Behind the rod seal of a small air cylinder, something must keep the 6 x 9 x 2.5 mm U-cup in its open pocket and pass the load of the rod cover on to a 13 mm DIN 472 retaining ring. It lies in a 13 mm seat, in a space 2.2 mm long when the cover is pushed fully inward, and a 5.96 mm rod slides 20 mm through its middle. The cover pushes with about 200 N at each outward stop; the air is filtered but the front is open to dust, and 12,000 are needed a year.

This is a plain washer with close sizes, so it is turned and parted from free-cutting brass bar, then nickel plated against tarnish.

At 2 mm thick it leaves 0.2 mm of end play, and the retaining ring can always snap in. The outside is 12.9 mm, an easy push into the 13 mm seat.

The hole is 6.3 mm, 0.17 mm clear of the rod all round: the rod is guided elsewhere and must not rub here, yet the gap is too small for the seal to creep into. The edge toward the seal stays square to back it fully, while the outer mouth has a 0.3 mm chamfer. The 200 N passes from the cover's rim to the ring almost in line, so the washer is mainly squeezed and hardly bent.

CAD program (CadQuery, mm):

```python
"""Seal support."""

import cadquery as cq

EDGE = 0.3
SEAT_D = 13
SEAT_PLAY = 0.1
SUPPORT_T, SUPPORT_HOLE = 2, 6.3

support = (
    cq.Workplane("XY")
    .circle((SEAT_D - SEAT_PLAY) / 2)
    .extrude(SUPPORT_T)
    .edges("%CIRCLE")
    .chamfer(EDGE)
    .faces(">Z")
    .workplane()
    .cskHole(SUPPORT_HOLE, SUPPORT_HOLE + 2 * EDGE, 90)
)

result = support
```
